Needed: the rod-end closure of a 9/16 in air cylinder, which also carries the whole cylinder. Distances run back from its front tip.

- It mounts through an 11.2 mm hole in a 5.8 mm wall, with a 16 mm recess behind, and takes a 7/16-20 nut 3.2 mm thick. The wall's rear face is at 9.7 mm.
- A 4.76 mm rod passes through, guided by a bronze sleeve 7.97 x 9.525 mm and sealed by a U-cup 7.94 mm across and 2.4 mm high. Both must go in from the front.
- The tube, 14.29 mm bore and 15.7 mm outside, bears at 24.9 mm. Its last 2.1 mm is rolled inward at 30 degrees. An O-ring 11.5 x 1.5 mm seals it.
- A #10-32 side port at 19.6 mm feeds the rod side; fittings enter up to 4 mm.
- The piston may come to rest against the inner face and must still start.
- Air 7 bar. Yearly need 1,500.

Nearly everything here is round and on one axis, so the cap is turned from 6061-T6 bar; only the port and an air slot are milled.

One plain 7.94 mm bore, 12.3 mm deep, takes the seal and then the sleeve, which is pressed 0.03 mm tight and shuts the seal into a 2.8 mm gland. An 8.5 mm lead-in spares the seal's lip. About 0.8 mm of wall remains under the nose thread, and about 0.5 mm at the tip, where the lead-in is widest.

Behind the gland a 6.2 mm way leaves a ring gap of 12 mm² round the rod for air. The port is threaded through 3.9 mm of wall from a spot face; a fitting 4 mm in stays 0.6 mm off the rod.

The spigot has a solid 30 degree cone for the tube's end, an O-ring groove that squeezes the cord by a fifth, and a lip that is rolled over the tube. A 2 mm slot across the inner face lets air reach a piston lying against it.

The part in CadQuery (millimetres):

```python
"""Front cap. The nose's tip at z = 0, the port toward +X."""

import math
import cadquery as cq

UNF_10_D = 4.826  # No. 10-32
UNF_NOSE_D = 11.11  # 7/16-20
EDGE = 0.3  # edge break
LEAD_IN = 0.5
BORE = 14.29
BARREL_D = 15.7
FRONT_CAP_L = 24.9
NOSE_L = 9.7
NOSE_CHAMFER = 0.6
NOSE_RELIEF_D, NOSE_RELIEF_W = 10.5, 1
SPIGOT_D, SPIGOT_L = 14.26, 6.6
ROLL_L, ROLL_ANGLE = 2.1, 30  # each end of the tube is rolled down on to a solid cone of its cap
TUBE_LEAD_IN = 0.6  # for the seals; at the cone's angle, so that it comes to lie on the groove's floor
LIP_L, LIP_R = 1.5, 0.2  # the cap's lip, rolled over the tube's end
LIP_GROOVE_AT, LIP_GROOVE_R, LIP_GROOVE_DEPTH = 0.2, 0.8, 0.3  # the roller's track
LIP_BLANK_D, LIP_BLANK_T = 17.7, 0.8  # the lip as turned, standing clear of the tube
O_GROOVE_D, O_GROOVE_AT, O_GROOVE_W = 11.9, 3.5, 2  # squeezes the cord by a fifth
AIR_SLOT_W, AIR_SLOT_DEPTH = 2, 0.5  # across the cap's inner face
PORT_AT, PORT_FACE_D, PORT_FACE_R = 19.6, 8.3, 7  # the port is #10-32, for gasket fittings that enter up to 4 mm
AIR_WAY_D = 6.2
GLAND_D, GLAND_W = 7.94, 2.8  # one plain bore from the nose takes the rod seal, then the bushing that shuts it in
GLAND_LEAD_D, GLAND_LEAD_L = 8.5, 0.8  # wider than the seal's lip
ROD_BUSH_L = 9.525
GLAND_DEPTH = ROD_BUSH_L + GLAND_W
ROLL_SLOPE = math.tan(math.radians(ROLL_ANGLE))
ROLL_ROOT_R = BORE / 2 - (ROLL_L - TUBE_LEAD_IN) * ROLL_SLOPE
Z_AXIS = (360, (0, 0), (0, 1))  # a full turn about Z, for sections drawn on XZ


def half_section(points):
    """Sketch of a turned shape from its (radius, z) corners, to revolve about Z."""
    return cq.Workplane("XZ").polyline(points).close()


def spigot_profile(seat):
    """(radius, z) of a cap's spigot from its tip, down the cone and along the groove's floor to the face at z = seat that the tube's end bears on."""
    r, tip, foot = SPIGOT_D / 2, seat + SPIGOT_L, seat + TUBE_LEAD_IN
    return [(r - LEAD_IN / 2, tip), (r, tip - LEAD_IN), (r, foot + (r - ROLL_ROOT_R) / ROLL_SLOPE), (ROLL_ROOT_R, foot), (ROLL_ROOT_R, seat)]


def rolled_radius(z):
    """The outside of the tube's rolled cone, z from its end."""
    return BARREL_D / 2 - (ROLL_L - z) * ROLL_SLOPE


def cap_barrel(start, seat, rolled):
    """The cap without its nose, bores and port: the barrel from z = start, the spigot with its O-ring groove and air slot, and the lip, as rolled or as turned."""
    r, tip, edge = BARREL_D / 2, seat + SPIGOT_L, seat + LIP_L
    cap = (
        half_section([(0, start), (0, tip), *spigot_profile(seat), (r, seat), (r, start)])
        .revolve(*Z_AXIS)
        .faces("<Z").edges().chamfer(EDGE)
    )
    o_groove = (
        cq.Workplane("XZ")
        .moveTo(O_GROOVE_D / 2, seat + O_GROOVE_AT)
        .rect(SPIGOT_D / 2, O_GROOVE_W, centered=False)
        .revolve(*Z_AXIS)
    )
    air_slot = (
        cq.Workplane("XY", origin=(0, 0, tip - AIR_SLOT_DEPTH))
        .box(BARREL_D, AIR_SLOT_W, AIR_SLOT_DEPTH, centered=(True, True, False))
    )
    cap = cap.cut(o_groove).cut(air_slot)
    if rolled:
        lip = (
            half_section([(rolled_radius(0), seat), (r, seat), (r, edge), (rolled_radius(LIP_L), edge)])
            .revolve(*Z_AXIS)
            .faces(">Z").edges(cq.selectors.RadiusNthSelector(-1)).fillet(LIP_R)
        )
        lip_groove = (
            cq.Workplane("XZ")
            .moveTo(r - LIP_GROOVE_DEPTH + LIP_GROOVE_R, seat + LIP_GROOVE_AT)
            .circle(LIP_GROOVE_R)
            .revolve(*Z_AXIS)
        )
        return cap.union(lip).cut(lip_groove)
    lip = cq.Workplane("XY", origin=(0, 0, seat)).circle(LIP_BLANK_D / 2).extrude(-LIP_BLANK_T)
    return cap.union(lip)


rolled = True

nose = (
    cq.Workplane("XY")
    .circle(UNF_NOSE_D / 2).extrude(NOSE_L - NOSE_RELIEF_W)
    .faces("<Z").edges().chamfer(NOSE_CHAMFER)
    .faces(">Z").workplane(origin=(0, 0, 0))
    .circle(NOSE_RELIEF_D / 2).extrude(NOSE_RELIEF_W)
)
cap = cap_barrel(NOSE_L, FRONT_CAP_L, rolled).union(nose)

# the open gland with its lead-in, and the air way round the rod
gland_lead = half_section(
    [(0, 0), (GLAND_LEAD_D / 2, 0), (GLAND_D / 2, GLAND_LEAD_L), (0, GLAND_LEAD_L)]
).revolve(*Z_AXIS)
cap = (
    cap.faces("<Z").workplane(origin=(0, 0, 0))
    .cboreHole(AIR_WAY_D, GLAND_D, GLAND_DEPTH)
    .cut(gland_lead)
)

# No. 10-32 port, threaded through into the air way, on a spot face for the fitting's gasket
port_plane = cq.Workplane("YZ", origin=(PORT_FACE_R, 0, PORT_AT))
cap = (
    cap.cut(port_plane.circle(PORT_FACE_D / 2).extrude(BARREL_D / 2))
    .cut(port_plane.circle(UNF_10_D / 2).extrude(-PORT_FACE_R))
)

result = cap
```
